- This part carries a hot plate and its block, about 16 N, inside a plastic case, and shields the case from their heat.
- Datum: centre of its underside, z up, mm.
- Ceramic posts 20 high stand on it at (±64, ±38), each taking an M3 screw from below.
- It rests on four plastic bosses, 12 across, at (±40, ±38). M3 screws come up through them, and the carrier must offer threads.
- A rubber boot, 157 × 106 outside, hangs inside it from z 24 up. The boot's wider flange begins at z 47.
- Sensor leads leave downward at (−12.5, 0). Mains leads leave through the +x side, with their opening's lower edge at least 5 above z 1, the top of a spill dam.
- An M4 earth connection is needed at (57, −19).
- Room in plan: 170 × 118.
- Dry, but warm. 1,500 are needed yearly.

Steel keeps its shape when warm, can be earthed and stops radiant heat. Galvanised sheet of 1 mm needs no further coating. At this quantity I laser cut a cross and fold its four arms up into a tray, so no press tool is needed.

The tray measures 161 × 110 mm outside, which leaves 1 mm of air round the boot. Its walls are 45 mm high and end about 2 mm under the flange. They stop 3 mm short of the outer corners, so the folds don't meet. All bends share a 1 mm inside radius.

The floor has 3.4 mm holes for the post screws and 4.2 mm holes for M3 clinch nuts over the bosses, since 1 mm of sheet is too thin to tap. A 5.4 mm hole takes an M4 clinch nut for the earth. Two 12 mm holes take grommets. The one in the end wall is centred 15 mm up, so its edge is 8 mm above the dam.

The model, in OpenSCAD:

```openscad
// Carrier.

$fn = 96;

PITCH = 12.5;
SENSOR_AT = [-PITCH, 0];
EARTH_AT = [57, -19];
STANDOFFS = [for (x = [-64, 64], y = [-38, 38]) [x, y]];
M3_HOLE = 3.4;
CARRIER_SCREWS = [for (x = [-40, 40], y = [-38, 38]) [x, y]];
TRAY = [161, 110];
TRAY_H = 45;
SHEET = 1;
BEND_R = 1;
TRAY_RELIEF = 3;
GROMMET_D = 12;
GROMMET_UP = 15;  // the mains leads leave through the end wall, above the dam
TRAY_HOLES = [[STANDOFFS, M3_HOLE], [CARRIER_SCREWS, 4.2], [[EARTH_AT], 5.4], [[SENSOR_AT], GROMMET_D]];
eps = 0.1;

// Rectangle standing on y = 0, with its two bottom corners rounded
module round_bottom(width, r) {
    hull() {
        for (x = [-1, 1])
            translate([x * (width / 2 - r), r])
                circle(r);
        translate([-width / 2, r])
            square([width, TRAY_H - r]);
    }
}

module channel(size, length) {
    linear_extrude(height = 2 * length, center = true)
        difference() {
            round_bottom(size, BEND_R + SHEET);
            translate([0, SHEET])
                round_bottom(size - 2 * SHEET, BEND_R);
        }
}

module carrier() {
    difference() {
        union() {
            rotate([90, 0, 0])
                channel(TRAY[0], TRAY[1] / 2 - TRAY_RELIEF);
            rotate([90, 0, 90])
                channel(TRAY[1], TRAY[0] / 2 - TRAY_RELIEF);
        }
        for (holes = TRAY_HOLES)
            for (place = holes[0])
                translate([place[0], place[1], -eps])
                    cylinder(d = holes[1], h = SHEET + 2 * eps);
        translate([TRAY[0] / 2 - SHEET - eps, 0, GROMMET_UP])
            rotate([90, 0, 90])
                cylinder(d = GROMMET_D, h = SHEET + 2 * eps);
    }
}

carrier();
```
